While the screws of a robot's battery tray are out, four turn-buttons keep the tray from dropping. Design the block that each button pivots on; with four to a robot we need 400 a year.

It sits on the outer face of a 4 mm aluminium side plate. The pivot is an M6 screw, upright, 8 mm out from that face. The button is 3 mm thick, turns against the block's underside, which must be flush with the plate's lower edge, and reaches 38 mm from the pivot to get under the tray. Tray and battery weigh about 17 kg, and two buttons may end up carrying it all. A tyre runs 18 mm out from the plate, its edge some 50 mm along from the pivot. Water and grit are thrown up here.

Two buttons sharing 17 kg means 83 N each. At the button's tip that is 83 x 0.038 = 3.2 N m on the block.

I saw it from 6061-T6 flat bar, 20 mm along the plate, 16 out and 12 high, and weld it on. A bracket bent from sheet would be too thin to tap. At 16 mm the pivot sits in the middle, and the block stays 2 mm inside the tyre's inner face.

The weakest section is through the M6 hole, where 14 mm of width remains: 14 x 12² / 6 = 336 mm³, so under 10 MPa. The 12 mm height gives an M6 x 12 screw 9 mm of thread beyond the button.

The hole is tapped right through, so chips can leave it, and it is tapped after welding so that heat doesn't distort the thread. The screw fills only the lower 9 mm; the 3 mm above it would hold water and grit, so they are packed with grease. Powder coat covers the block together with the plate, with the thread plugged meanwhile.

CAD program (build123d, mm):

```python
"""Catch lug. The origin is on the pivot's axis at the underside, 8 mm out from the side plate; x is square to the plate, y along it, z up."""

from build123d import *

CATCH_LUG = (20, 16, 12)
CUT = Mode.SUBTRACT


def on(z, spots):
    """Places on a level face."""
    return [Pos(x, y, z) for x, y in spots]


def rectangle(x0, x1, y0, y1, radius=0):
    with BuildSketch() as sketch:
        with Locations(((x0 + x1) / 2, (y0 + y1) / 2)):
            RectangleRounded(abs(x1 - x0), abs(y1 - y0), radius) if radius else Rectangle(abs(x1 - x0), abs(y1 - y0))
    return sketch.sketch


def centred(width, height, radius=0):
    return rectangle(-width / 2, width / 2, -height / 2, height / 2, radius)


def slab(sketch, z0, z1, mode=Mode.ADD, taper=0):
    """Extrudes a plan (x, y) from z0 to z1."""
    extrude(Pos(0, 0, z0) * sketch, abs(z1 - z0), dir=(0, 0, z1 - z0), taper=taper, mode=mode)


def holes(places, diameter, depth):
    with Locations(*places):
        Cylinder(diameter / 2, depth, align=(Align.CENTER, Align.CENTER, Align.MAX), mode=CUT)


length, width, height = CATCH_LUG
with BuildPart() as part:
    slab(centred(width, length), 0, height)
    holes(on(height, [(0, 0)]), 6, height)

result = part.part
```
